Below a press transfer's column, this plate guides a gripper bar and carries its upright drive.

Datum: column's back, centre line, plate top; (x, y) in mm.

- Guide blocks below, 70 wide: (−245, −75), (−5, −75); M8 on 50 squares.
- Gearbox above: (−285, 47); spigot 110; M10, 160 along x by 80; 3 mm slide along y.
- Cheeks above, y ±127.5: M8 from x −258 to −18, pitch 48; 8 mm pins at x −234, −42, y −127.5 only.
- Stop holder below: (131, −75); M10, 40 by 22; 12 mm pin; 20 kN along x.
- Stop lug below: (−234, −22); two M10, 36 apart along x; 12 mm pin.
- Buffers M10: (66, ±85). Oiler M8: (−210, 47); its line: (−125, 47). Switch M12×1: (−417, −115). Chain M5: (−422, 32), (−422, 98).
- Side covers: M6, 12.5 mm below the plate's top, at x −385.5, −135.5, 114.5.
- 12 a year.

Guide blocks below and a gearbox above need parallel faces, so the S355 plate is laser-cut and then ground on both sides to 24 mm. It measures 593 × 270 mm. At that thickness the M10 threads for gearbox, buffers and lug go right through, and the covers' M6 threads fit in the long edges.

Both guide blocks lie in one groove, 2 mm deep and 70.04 mm wide, milled in one clamping. They are therefore in line without setting. The groove runs out at the plate's front end.

The gearbox seat is a slot, 110 mm wide and 113 long, so the pinion can be moved into mesh along y and stays located along x.

The 20 kN stop load goes through a 12 mm pin: 177 MPa if the pin took it alone. Four screws clamp the same joint. The cheek screws sit 7.5 mm from the plate's edges, which leaves 3 mm of wall outside their 9 mm holes.

CAD program (CadQuery, mm):

```python
"""Foot plate right."""

import math
import cadquery as cq


def both(*sizes, about=0):
    return sorted(about + side * size for size in sizes for side in (-1, 1))


def grid(us, vs):
    return [(u, v) for u in us for v in vs]


def row(count, pitch, middle=0):
    return [middle + (k - (count - 1) / 2) * pitch for k in range(count)]


def rect(u0, u1, v0, v1):
    return [(u0, v0), (u1, v0), (u1, v1), (u0, v1)]


def square(width, height=None):
    return rect(*both(width / 2), *both((height or width) / 2))


PITCH = {5: 0.8, 6: 1}
CLEAR = {8: 9, 10: 11}
PIN_D = 8
STOP_PIN_D = 12
HEAVY = 25
MEDIUM = 15
PLATE = 12
LEAD_IN = 1
GROOVE, RECESS, POCKET_R = 2, 3, 12  # milled seats, whose shoulders align rails and blocks
RUN = 0.04  # clearance on the diameter
END_X = 4865
BAR_X = 480
BAR_Y = 850
FEED_RANGE = tuple(both(600, about=-BAR_X))
OVERRUN = 10
GUIDE_45_TOP = 60
GUIDE_35_TOP, GUIDE_35_BLOCK_W, GUIDE_35_BLOCK_L, GUIDE_35_HOLES = 48, 70, 112, 50
MODULE = 3
PINION_TEETH = 32
PINION_R = MODULE * PINION_TEETH / 2
RACK_BACK = 26
MESH_PLAY = 3  # each gearbox slides in slots toward its rack, and is screwed tight when the backlash is right
FELT_TEETH = 18
FELT_R = MODULE * FELT_TEETH / 2
FELT_AXIS = PINION_R + FELT_R
GEAR_SPIGOT = 110
EAR_SPAN = (160, 80)  # the screws of a straight gearbox stand beside its motor flange
CARRIAGE_T = 40
LIFT_PLATE_T = 24
CARRIAGE_FRONT = -GUIDE_45_TOP - CARRIAGE_T
BUFFER_L = 50
LUG_L = 100
LUG_SCREWS = both(18)
END_Y = 775
END_BASE = CARRIAGE_FRONT - LIFT_PLATE_T
COLUMN_HALF = 120
COLUMN_GAP = GUIDE_35_TOP - RECESS
COLUMN_X = END_BASE - COLUMN_GAP
FOOT_X = (-432, 161)
FOOT_HALF = 135
BAR_W = 100
FOOT_T = 24
FEED_BLOCK_X, FEED_AXIS_X, OIL_WAY_X = (-245, -5), -285, -125
FEED_AXIS_Y = END_Y - BAR_Y + BAR_W / 2 - GROOVE + RACK_BACK + PINION_R
WING_SCREWS, FOOT_BUFFERS = row(3, 250), grid([66], both(85))
EDGE_SCREW_X = row(6, 48, -138)
EDGE_PIN_X = (-234, -42)
SWITCH_X = -417
SWITCH_Y = 40
SWITCH_D = 12
HOLDER_SIZE = (60, 118)
HOLDER_SCREWS = square(40, 22)
HOLDER_X = FOOT_X[1] - HOLDER_SIZE[0] / 2
FOOT_LUG_Y = 53
FEED_CHAIN_W, FEED_CHAIN_Y, FEED_CHAIN_FIXED = 100, 140, -444
TONGUE_HOLE = 22
END_BAR, DIE_BAR, MID_BAR = 2040, 3170, 1580
END_BAR_X = MID_BAR / 2 + DIE_BAR + END_BAR / 2
FEED_SPAN = END_X - COLUMN_X - END_BAR_X  # from an end section's middle to its column, at mid stroke
FOOT_LUG_X = FEED_SPAN - BAR_X - FEED_RANGE[0] - END_BAR / 2 + PLATE + 2 * OVERRUN + BUFFER_L + LUG_L / 2


def around(centres, pattern):
    return [(u + du, v + dv) for u, v in centres for du, dv in pattern]


def top(body, points):
    return body.faces(">Z").workplane(origin=(0, 0, 0)).pushPoints(points)


def tap(places, size, depth):
    """A blind thread, with the tap drill three pitches deeper."""
    return places.cboreHole(round(size - PITCH[size], 1), size, depth, depth + math.ceil(3 * PITCH[size]))


def seat(places, d):
    """An H7 bore with a lead-in."""
    return places.cskHole(d, d + 2 * LEAD_IN, 90)


def tongue_holes(width, about=0):
    return both(min(width // 3, 48), about=about)


side = -1

axis, bar, cheek = -side * FEED_AXIS_Y, side * (BAR_Y - END_Y), COLUMN_HALF + MEDIUM / 2
lug_y = side * (BAR_Y - END_Y - FOOT_LUG_Y)

part = cq.Workplane("XY", origin=(0, 0, -FOOT_T)).polyline(rect(*FOOT_X, *both(FOOT_HALF))).close().extrude(FOOT_T)

# The feed's guide blocks lie in it
foot_groove = (
    cq.Workplane("XY", origin=(0, 0, -FOOT_T))
    .polyline(rect(
        FOOT_X[0] - 2 * POCKET_R,
        FEED_BLOCK_X[1] + GUIDE_35_BLOCK_L / 2 + POCKET_R,
        *both((GUIDE_35_BLOCK_W + RUN) / 2, about=bar),
    ))
    .close()
    .extrude(GROOVE)
    .edges("|Z")
    .fillet(POCKET_R)
)
part = part.cut(foot_groove)

# A slot with a lead-in for the gearbox
part = top(part, [(FEED_AXIS_X, axis)]).slot2D(GEAR_SPIGOT + MESH_PLAY, GEAR_SPIGOT, 90).cutThruAll()
part = (
    part.faces(">Z")
    .edges(cq.selectors.BoxSelector(
        (FEED_AXIS_X - GEAR_SPIGOT / 2 - 5, axis - GEAR_SPIGOT / 2 - 5, -1),
        (FEED_AXIS_X + GEAR_SPIGOT / 2 + 5, axis + GEAR_SPIGOT / 2 + 5, 1),
    ))
    .chamfer(LEAD_IN)
)

part = top(part, around([(FEED_AXIS_X, axis)], square(*EAR_SPAN)) + FOOT_BUFFERS).hole(10)
block_holes = around(grid(FEED_BLOCK_X, [bar]), square(GUIDE_35_HOLES))
part = top(part, block_holes + grid(EDGE_SCREW_X, both(cheek)) + [(OIL_WAY_X, axis)]).hole(CLEAR[8])
part = seat(top(part, grid(EDGE_PIN_X, [side * cheek])), PIN_D)
part = top(part, [(FEED_AXIS_X + FELT_AXIS, axis)]).hole(8)
part = top(part, [(SWITCH_X, bar + side * SWITCH_Y)]).hole(SWITCH_D)
part = top(part, around([(HOLDER_X, bar)], HOLDER_SCREWS)).hole(CLEAR[10])
part = seat(part.faces("<Z").workplane(origin=(HOLDER_X, bar, 0)), STOP_PIN_D)

# Two threads and a dowel's seat under the stop lug
part = top(part, [(FOOT_LUG_X + x, lug_y) for x in LUG_SCREWS]).hole(10)
part = seat(part.faces("<Z").workplane(origin=(FOOT_LUG_X, lug_y, 0)), STOP_PIN_D)

chain_holes = grid([FEED_CHAIN_FIXED + TONGUE_HOLE], tongue_holes(FEED_CHAIN_W, bar - side * FEED_CHAIN_Y))
part = tap(top(part, chain_holes), 5, 10)
for face in ("<Y", ">Y"):
    edge = part.faces(face).workplane(origin=(sum(FOOT_X) / 2, 0, -HEAVY / 2))
    part = tap(edge.pushPoints([(x, 0) for x in WING_SCREWS]), 6, 10)

result = part
```
